Under the toe of each boot of a toy robot a free roller steadies it, and this axle carries the roller and turns with it. Two blind seats in the boot's halves hold the ends, with 2.7 mm bores. From the floor of one seat, the seats open at 5.2 and 35.2 mm, and the other floor is at 40.4 mm. The roller is 7 mm wide with a 2.45 mm bore, and must run in the middle, at 16.7 to 23.7 mm; the slot in the sole leaves it 0.7 mm on each side. Up to 30 N can come on it when a child leans on the toy. It runs indoors, greased, on smooth floors. Two per robot make 200,000 a year.

With 30 N in the middle of a 30 mm span, the bending moment is 225 N mm. A 2.5 mm shaft has 1.53 mm³, so it sees about 147 MPa, which bolt steel takes. The same diameter runs freely in the 2.7 mm seats and presses into the roller.

What matters most is that the roller stays clear of its slot. A collar, 4.2 mm across and 1 mm long, gives it a stop: pressed against that, it sits exactly in the middle of the 40 mm length. The axle has 0.2 mm of play at each end, which leaves 0.5 mm of the slot's 0.7 mm.

A plain pin would need a gauge to set the roller. Upsetting the collar while the wire is headed adds a blow but no cutting. A knurl under the roller keeps it from creeping, and both ends have 0.3 mm chamfers for assembly into the blind seats.

The model, in OpenSCAD:

```openscad
// Roller axle. z = 0 is its end on the collar's side, 0.2 mm from the floor of that seat when the axle is centred.

$fn = 96;

WHEEL_WIDTH = 7;
WHEEL_SEAT_D = 2.5;      // the axle's diameter, plain in the seats and knurled under the roller (the knurl isn't drawn)
AXLE_COLLAR = [4.2, 1];  // the diameter and length of the collar that the roller is pressed up to
ROLLER_AXLE = [WHEEL_SEAT_D, 40];

ROLLER_STOP = (ROLLER_AXLE[1] - WHEEL_WIDTH) / 2;

// A shaft that starts at z = 0, with both ends chamfered.
module shaft(diameter, length, lead = 0.3) {
    r = diameter / 2;
    rotate_extrude()
        polygon([
            [0, 0], [r - lead, 0], [r, lead],
            [r, length - lead], [r - lead, length], [0, length]
        ]);
}

union() {
    shaft(ROLLER_AXLE[0], ROLLER_AXLE[1]);
    translate([0, 0, ROLLER_STOP - AXLE_COLLAR[1]])
        cylinder(d = AXLE_COLLAR[0], h = AXLE_COLLAR[1]);
}
```
